Closes one end of a gripper's air cylinder, seals the piston rod and forms the stop for both ends of the stroke. 800 a year. Datum: the cap's seat, Z outward along the rod.
- Cylinder 30 mm; beyond it a seat 32 mm across. A circlip bears on the cap at Z 5.
- Static seal: O-ring 29 x 1.5.
- Rod 9.95 mm, guided elsewhere, so it must not touch the cap. Its seal is a 10 x 14 U-cup with a wiper lip, for a groove 3.15 mm wide.
- The piston's bumper, 10 x 18 mm, must land at Z -2 with up to 495 N.
- The jaw's bumper, the same size, must land at Z 12 with up to 440 N.
- An air port, 2.5 mm wide, enters the cylinder wall centred at Z -2.5 and must stay open.
- Air at 7 bar, dust outside.

One turned piece does all three jobs, so rim, rod bore and both seal grooves can be cut in one holding and share an axis. Anodised 6061-T6 is enough: 7 bar on the 32 mm seat, less the rod, pushes it out with about 510 N.

The rim is 31.96 mm across and 5 mm thick, with a groove 1.2 mm deep that squeezes the 1.5 mm cord by a fifth. Inward, a 26 mm nose reaches to Z -2 for the piston. It leaves a 2 mm gap all round in the cylinder, through which the port still feeds.

Outward, a 20 mm boss reaches to Z 12 for the jaw. It holds the rod seal with 3 mm of wall around the groove. The rod passes a 10.4 mm hole with 0.225 mm of play a side. The mouth is opened to 11.5 mm so that the wiper lip can reach the rod.

The model, in build123d:

```python
"""Cylinder cap. Seats at z = 0. The nose stops the piston and leaves the port free; the boss holds the rod seal and stops the jaw."""

from build123d import *

LEAD_IN = 0.5
SEAT_D = 32
SMALL_GLAND_W = 2
ROD_D = 9.95
ROD_PASS_D = 10.4  # clear of the rod, which is guided elsewhere
CYL_CAP_T, CYL_NOSE_D, CYL_NOSE_T, CYL_BOSS_D, CYL_BOSS_T = 5, 26, 2, 20, 7
CYL_GLAND_D = 29.6  # for an O-ring 29 x 1.5
ROD_GLAND_D, ROD_GLAND_W, ROD_GLAND_AT, WIPER_BORE = 14, 3.15, 8.5, 11.5  # for a U-cup 10 x 14 with a wiper lip
SLIP = 0.04  # off the rim's diameter, so that it slides into its seat
HANGING = (Align.CENTER, Align.CENTER, Align.MAX)
OUTWARD = {"+X": (1, 0, 0), "-X": (-1, 0, 0), "+Y": (0, 1, 0), "-Y": (0, -1, 0), "+Z": (0, 0, 1), "-Z": (0, 0, -1)}


def spots(side, level, points):
    """Places on the face that looks toward side, at that level; points are in the other two axes, in the order x, y, z."""
    k = "XYZ".index(side[1])
    return [Plane(origin=(*p[:k], level, *p[k:]), z_dir=OUTWARD[side]).location for p in points]


def bore(places, d, depth, lead=0):
    """Flat-bottomed holes, with a chamfer at the mouth."""
    with Locations(*places):
        Cylinder(d / 2, depth, align=HANGING, mode=Mode.SUBTRACT)
        if lead:
            Cone(d / 2, d / 2 + lead, lead, align=HANGING, mode=Mode.SUBTRACT)


def groove(inner, outer, at, width):
    """A groove round the Z axis."""
    with BuildSketch(Plane.XY.offset(at - width / 2)) as ring:
        Circle(outer / 2)
        Circle(inner / 2, mode=Mode.SUBTRACT)
    extrude(ring.sketch, amount=width, mode=Mode.SUBTRACT)


def half_section(points):
    """The section of a turned piece, from (diameter, z) corners."""
    with BuildSketch(Plane.XZ) as section:
        with BuildLine():
            Polyline([(d / 2, z) for d, z in points], close=True)
        make_face()
    return section.sketch


d, top = SEAT_D - SLIP, CYL_CAP_T + CYL_BOSS_T
with BuildPart() as cap:
    revolve(half_section([
        (ROD_PASS_D + 2 * LEAD_IN, -CYL_NOSE_T), (CYL_NOSE_D, -CYL_NOSE_T), (CYL_NOSE_D, 0), (d - 0.6, 0), (d, 0.3), (d, CYL_CAP_T), (CYL_BOSS_D, CYL_CAP_T),
        (CYL_BOSS_D, top - LEAD_IN), (CYL_BOSS_D - 2 * LEAD_IN, top), (ROD_PASS_D, top), (ROD_PASS_D, LEAD_IN - CYL_NOSE_T)]), Axis.Z)
    groove(CYL_GLAND_D, SEAT_D, CYL_CAP_T / 2, SMALL_GLAND_W)
    groove(ROD_D, ROD_GLAND_D, ROD_GLAND_AT, ROD_GLAND_W)
    bore(spots("+Z", top, [(0, 0)]), WIPER_BORE, top - ROD_GLAND_AT)

result = cap.part
```
